- Mounts a 100 W motor in a robot's lower arm and lets its belt be tensioned.
- Datum: the motor's axis, with the belt pulling toward +z; the driven pulley is 154.5 mm away.
- Motor: 40 mm square, pilot 30 mm in diameter and 2.5 high. Two 4.5 mm holes lie on a 46 circle, at 45° and 225°; screws come from the motor's side.
- Arm: a flat-bottomed bay, 70 wide (x), 62 long (z) and 10 deep, with corners of 6 mm radius. Four M4 threads in its floor at (±28, ±18). The motor hangs through a window in the floor.
- Load: 44 N of belt force at peak torque, besides the belt's tension, and a 0.56 kg motor.
- Inside a sealed casing.
- 300 a year.

The motor has to shift a little along the belt and then stay put. A flat plate with slots does this without a separate tensioner.

It is laser cut from 4.76 mm S235, which needs no tooling, then tapped and zinc plated. The thickness gives the motor's M4 screws almost seven turns of thread, and the plate with its screw heads stays below the top of the 10 mm bay.

The four slots run along z and allow 1.2 mm each way. The plate is 69 × 56 mm. In the bay that leaves 0.5 mm at each side and 3 mm at each end, more than the slots use. The slots are 4.5 mm wide, which leaves 0.25 mm at each side of their M4 screws, so these guide the plate nearly straight before it meets the bay's sides. Its corners have the bay's 6 mm radius.

A 30.3 mm hole centres the motor on its pilot, so the two motor screws only clamp.

The part in CadQuery (millimetres):

```python
"""Elbow motor plate, drawn flat: y here is the brief's z, along the belt, and the motor's flange lies on z = 0."""

import math
import cadquery as cq

CLEARANCE = {2.5: 2.9, 3: 3.4, 4: 4.5, 5: 5.5, 8: 9}
THICK_PLATE = 4.76


def ring(pcd, count, start=0, centre=(0, 0)):
    """Evenly spaced spots on a bolt circle."""
    return [polar(pcd / 2, start + 360 * k / count, centre) for k in range(count)]


def polar(radius, angle, centre=(0, 0)):
    return (centre[0] + radius * math.cos(math.radians(angle)), centre[1] + radius * math.sin(math.radians(angle)))


def grid(firsts, seconds):
    return [(u, v) for u in firsts for v in seconds]


MOTOR_100 = dict(pilot=(30, 2.5), bolts=ring(46, 2, 45))

MOTOR_3_PLATE = (69, 56)
MOTOR_3_RADIUS = 6
MOTOR_3_SCREWS = grid((-28, 28), (-18, 18))
BELT_PULL = 1.2

motor = MOTOR_100

result = (
    cq.Workplane("XY")
    .rect(*MOTOR_3_PLATE)
    .extrude(THICK_PLATE)
    .edges("|Z")
    .fillet(MOTOR_3_RADIUS)
    .faces(">Z")
    .workplane(origin=(0, 0, 0))
    .hole(motor["pilot"][0] + 0.3)
    .pushPoints(motor["bolts"])
    .hole(4)
    .pushPoints(MOTOR_3_SCREWS)
    .slot2D(2 * BELT_PULL + CLEARANCE[4], CLEARANCE[4], 90)
    .cutThruAll()
)
```
